Design the shaft on which a tensioner's arm swings through 42°. It turns with the arm.

All positions are along the shaft, z forward:

- Two lined bushes, 14 mm bore and 12 mm long, with 22 mm flanges, where the bore's edge is rounded to 0.9 mm. The outer flange faces are at z = -45.9 and z = -4.
- A thrust washer, 12.1 mm bore and 2.75 mm thick, which must bear on the front flange and on nothing else.
- The arm: a 12.00 mm bore from z = -0.05 to z = 20, with a countersink that widens by 1.2 mm a side over the last 1.2 mm.

A disc spring between washer and arm pushes the arm forward with 480 N. The shaft must hold against this for good, with no end play. It goes in from the rear, where there is 9 mm of room behind the bush, and the arm is fitted from the front.

The belt pulls sideways with up to 1,100 N at z = 34.75. Salt water can reach the rear end. 200,000 a year.

The belt's overhang stresses the shaft most where the arm's seat begins, at z = -5: 1,100 × 39.75 / 171 = 256 MPa. That suits 16MnCr5, cold headed, with a hard case on the journal and a tough core.

The journal is ground to 13.96 mm, and 0.008 mm of nickel brings it to 13.976 mm to run in the bushes. The seat is ground to 12.014 mm, so that the same nickel brings it to 12.03 mm, which gives 0.03 mm of interference in the arm. Between them, a cone 1.7 mm long leads the shaft into the bushes. It ends 1 mm behind the thrust washer, so the washer can't land on it.

A head 22 mm across and 3.5 mm thick bears on the rear flange and takes the 480 N. At the front, the tip has a hollow 7 mm wide at the bottom and 2.5 mm deep. It is left soft and is spread into the arm's countersink once the arm is at its height, so the joint doesn't rest on the press fit alone.

Nickel plating protects the shaft all over. Its wear against the bush lining needs an endurance test.

The model, in FreeCAD:

```python
"""Pivot shaft, drawn with its tip already spread; until then the tip is no wider than the seat, so that it passes the bushes.
The solid's z = 0 is the underside of the head, at z = -45.9 in the brief."""

import math

import FreeCAD as App
import Part
from FreeCAD import Vector

HUB_Z = -5
SEAT_Z = -44.9
LID_TOP = 20
BUSH_T = 1
JOURNAL_D, LEAD_IN, PRESS_D, PRESS_FIT = 13.96, 1.7, 12, 0.03  # both ground; once plated, the journal is f7 and the seat has this fit
STEP_ROOM = 1  # behind the thrust washer, so that it bears on the bush and never on the shaft's cone
SHAFT_HEAD_D, SHAFT_HEAD_H = 22, 3.5
FLARE, HOLLOW_D, HOLLOW_H = 1.2, 7, 2.5  # the hollow tip is riveted into a countersink in the arm
SHAFT_Z = SEAT_Z - BUSH_T
THRUST_Z = HUB_Z + BUSH_T


def outline(*corners):
    """A face through corners (u, v) or (u, v, radius)."""
    points = [Vector(c[0], 0, c[1]) for c in corners]
    bends = []
    for i, (corner, point) in enumerate(zip(corners, points)):
        if len(corner) == 2:
            bends.append([point])
            continue
        radius = corner[2]
        back = (points[i - 1] - point).normalize()
        ahead = (points[(i + 1) % len(points)] - point).normalize()
        half = back.getAngle(ahead) / 2
        length = radius / math.tan(half)
        middle = point + (back + ahead).normalize() * (radius / math.sin(half) - radius)
        bends.append([point + back * length, middle, point + ahead * length])
    edges = []
    for i, bend in enumerate(bends):
        edges.append(Part.LineSegment(bends[i - 1][-1], bend[0]).toShape())
        if len(bend) == 3:
            edges.append(Part.Arc(*bend).toShape())
    return Part.Face(Part.Wire(edges))


def turned(*corners):
    """The body of revolution through corners (r, z) or (r, z, radius)."""
    return outline(*corners).revolve(Vector(0, 0, 0), Vector(0, 0, 1), 360)


def shaft_corners(stock=0):
    """Head, journal, a cone that leads it into the bushes, and the seat on which the arm is pressed to a gauged height."""
    journal, press = JOURNAL_D / 2 + stock, (PRESS_D + PRESS_FIT) / 2 + stock
    step = THRUST_Z - SHAFT_Z - STEP_ROOM
    return [(0, -SHAFT_HEAD_H), (SHAFT_HEAD_D / 2 - 0.8, -SHAFT_HEAD_H), (SHAFT_HEAD_D / 2, 0.8 - SHAFT_HEAD_H), (SHAFT_HEAD_D / 2, stock), (journal, stock, 0.6),
            (journal, step - LEAD_IN, 2), (press, step, 2), (press, LID_TOP - SHAFT_Z - FLARE)]


lip, tip = PRESS_D / 2 + FLARE, LID_TOP - SHAFT_Z

result = turned(*shaft_corners(), (lip, tip), (lip - 2.2, tip), (HOLLOW_D / 2, tip - HOLLOW_H), (0, tip - HOLLOW_H))
Part.show(result)
```
